Wanted: the screen of a panel that steers floating litter toward a boat's intake while the water passes through.

- It is welded to the flat face of a 316 frame with an opening of 360 × 260 mm. The frame's face is 30 mm wide all round.
- Datum: the centre of the opening.
- Litter slides along the screen, so it needs a flat face without loose ends.
- A 12 mm ball must not pass.
- At least 60% of the opening must be open to the water.
- Choked with film at top speed, it takes 120 N spread over its face.
- Sea water, with weed and sand.
- The yearly number is 24.

Woven wire would end in loose tips round the edge and give a rough surface. A 1.2 mm 316 sheet with laser-cut square holes is flat and brings its own solid border for welding.

The holes are 10.5 mm square at 12.5 mm pitch, 28 by 20 of them. That opens 560 × 110 mm² = 617 cm², or 66% of the frame's opening, and leaves bars 2 mm wide.

For the choked load I let the short bars carry everything. Each takes 120 × 12.5 / 360 = 4.2 N over 260 mm. With fixed ends that is 90 N mm on a section modulus of 0.48 mm³, or 188 MPa, under a yield near 220. The long bars share the load, so the real stress is lower.

The sheet is 376 × 276 mm and laps the frame by 8 mm all round. Its border is 14 mm wide, so the weld stays clear of the thin bars.

The model, in CadQuery:

```python
"""Wing mesh."""

import cadquery as cq

CHEEK_Z = (170, 490)
WING_L = 420
WING_TUBE = 30
WING_H = CHEEK_Z[1] - CHEEK_Z[0]
WING_MESH, WING_HOLE, WING_CELLS, WING_MESH_T, MESH_LAP = 12.5, 10.5, (28, 20), 1.2, 8

mesh = (
    cq.Workplane("XY")
    .rect(WING_L - 2 * (WING_TUBE - MESH_LAP), WING_H - 2 * (WING_TUBE - MESH_LAP))
    .rarray(WING_MESH, WING_MESH, *WING_CELLS)
    .rect(WING_HOLE, WING_HOLE)
    .extrude(-WING_MESH_T)
)

result = mesh
```
